A servo's housing is open below, and this cover closes it against splashes. Take z = 0 as the servo's base and the origin at its centre.

The housing's lower face is at z 2, outline 39.6 x 19.6. Its opening is 37.4 x 17.4 with the corners cut off for four 2 mm screws on 35 x 15, which come from below with heads 3.2 across and 1.0 high; the heads may not stand out. A soft ring of 0.6 cord seals the joint inside the screws and must stay squeezed halfway along the sides too.

Above the cover lie a circuit board, 15.4 wide, underside at z 1.7 with solder tags down to z 1.3, and a motor 17 across at x -9.55 from z 3. Two ledges, 0.8 long, come down to z 2.5 at x 10, y ±8. A lead grommet 7.6 wide sits at the +x end.

Drops from 1 m; -10 to 45 °C.

The screws are 35 apart along the sides, and the ring pushes the cover away between them. Stiffness there settles the shape.

The cover is moulded in PBT-GF30, with a floor 1.0 thick that leaves 0.7 under the board and 0.3 under its tags. A lip enters the opening with 0.05 of play a side; it locates the cover and keeps the ring in its groove. The groove is 0.44 deep, so the 0.6 cord is squeezed by 0.16.

On both long sides the lip grows into a rail 2.4 high, from x -5 to 9.2 at its foot. That is the stretch between the motor and the ledges, and it covers the middle of the span, where the bow is largest. Creep will still take some squeeze, so the joint needs a warm test.

The lip is cut away at the ledges and at the grommet. Counterbores 1.1 deep sink the screw heads by 0.1.

CAD program (build123d, mm):

```python
"""Bottom cover."""

import math
from build123d import *

UP = (Align.CENTER, Align.CENTER, Align.MIN)
LENGTH = 40.0
WIDTH = 20.0
CORNER_R = 1.3
DRAFT = 0.5
SHUT_OFF = 3.0
COVER_Z = 2.0
TAB_Z = 27.2
TOP_EDGE_R = 0.25
BREAK = 0.1
MOTOR_ROOM = (37.4, 17.4, 22.1)
ROOM_R = 1.4
DECK_Z = 20.0
LIP_T = 0.8
LIP_PLAY = 0.05
FLOOR_T = 1.0
INSIDE_R = 0.4
RING_GROOVE_W = 0.76
RING_GROOVE_H = 0.44
COVER_LIP_H, RAIL_H, RAIL_X0, RAIL_X1, LEDGE_CLEAR = 0.8, 2.4, -5.0, 9.2, 0.15
LEDGE_X = 10.0
SCREW_X = 35.0
SCREW_Y = 15.0
SCREW_HEAD_D = 3.2
SCREW_CLEAR = 2.2
SCREW_SINK = 1.1
MOTOR_L = 17.0
SPACER_T = 0.5
BOARD_TOP_Z = DECK_Z - MOTOR_L - SPACER_T
NOTCH_W = 5.8
NOTCH_H = 3.8
GROMMET_LAP = 0.9
SQUEEZE = 0.4


def lean(height, angle=DRAFT):
    return height * math.tan(math.radians(angle))


def level(z):
    return Plane.XY.offset(z)


def case_outline(z):
    """The case's outside at height z; it is widest at TAB_Z, where the housing has its mounting tabs."""
    inset = lean(abs(TAB_Z - z))
    with BuildSketch(level(z), mode=Mode.PRIVATE) as outline:
        RectangleRounded(LENGTH - 2 * inset, WIDTH - 2 * inset, CORNER_R - inset)
    return outline.sketch


def octagon(room, z, grow=0.0, radius=ROOM_R):
    """A room whose corners are cut off for the four case screws."""
    x, y, diagonal = room[0] / 2 + grow, room[1] / 2 + grow, room[2] + grow * math.sqrt(2)
    half = [(x, x - diagonal), (x, diagonal - x), (diagonal - y, y), (y - diagonal, y)]
    with BuildSketch(level(z), mode=Mode.PRIVATE) as outline:
        Polygon(*half, *[(-a, -b) for a, b in half], align=None)
        fillet(outline.vertices(), radius + grow)
    return outline.sketch


def section(*points):
    """A closed outline of (x, z) points, to revolve or to extrude across the case."""
    with BuildSketch(Plane.XZ, mode=Mode.PRIVATE) as outline:
        Polygon(*points, align=None)
    return outline.sketch


def cover_lip():
    """It locates the cover and keeps the joint ring in its groove all round. Two rails on it stiffen the cover between the screws."""
    foot = COVER_Z - RING_GROOVE_H
    with BuildPart(mode=Mode.PRIVATE) as lip:
        extrude(octagon(MOTOR_ROOM, foot, -LIP_PLAY), RING_GROOVE_H)
        extrude(octagon(MOTOR_ROOM, COVER_Z, -LIP_PLAY), RAIL_H, taper=2 * DRAFT)
        for rail_end, case_end in ((RAIL_X0, -LENGTH), (RAIL_X1, LENGTH)):
            top = rail_end - math.copysign(RAIL_H - COVER_LIP_H, case_end)
            extrude(section((rail_end, COVER_Z + COVER_LIP_H), (case_end, COVER_Z + COVER_LIP_H), (case_end, COVER_Z + RAIL_H), (top, COVER_Z + RAIL_H)),
                    WIDTH, both=True, mode=Mode.SUBTRACT)
        with BuildSketch(level(BOARD_TOP_Z - LEDGE_CLEAR)):  # room for the ledges
            with Locations((LEDGE_X, 0)):
                Rectangle(LIP_T + 2 * LEDGE_CLEAR, WIDTH)
        extrude(amount=RAIL_H, taper=-SHUT_OFF, mode=Mode.SUBTRACT)
        with BuildSketch(level(COVER_Z)):  # the grommet's seat
            with Locations((LENGTH / 2, 0)):
                Rectangle(2 * NOTCH_H, NOTCH_W + 2 * GROMMET_LAP + SQUEEZE)
        extrude(amount=RAIL_H, taper=-SHUT_OFF, mode=Mode.SUBTRACT)
    return lip.part


with BuildPart(mode=Mode.PRIVATE) as room:
    extrude(octagon(MOTOR_ROOM, COVER_Z + RAIL_H, -LIP_PLAY - LIP_T), FLOOR_T - COVER_Z - RAIL_H, taper=DRAFT)
    fillet(room.edges().group_by(Axis.Z)[0], INSIDE_R)
with BuildPart() as cover:
    extrude(case_outline(COVER_Z), -COVER_Z, taper=DRAFT)
    fillet(cover.edges().group_by(Axis.Z)[0], TOP_EDGE_R)
    extrude(octagon(MOTOR_ROOM, COVER_Z, RING_GROOVE_W - LIP_PLAY), -RING_GROOVE_H, mode=Mode.SUBTRACT)
    add(cover_lip())
    add(room.part, mode=Mode.SUBTRACT)
    with GridLocations(SCREW_X, SCREW_Y, 2, 2):
        Cylinder(SCREW_CLEAR / 2, COVER_Z, align=UP, mode=Mode.SUBTRACT)
        Cylinder(SCREW_HEAD_D / 2 + BREAK, SCREW_SINK, align=UP, mode=Mode.SUBTRACT)

result = cover.part
```
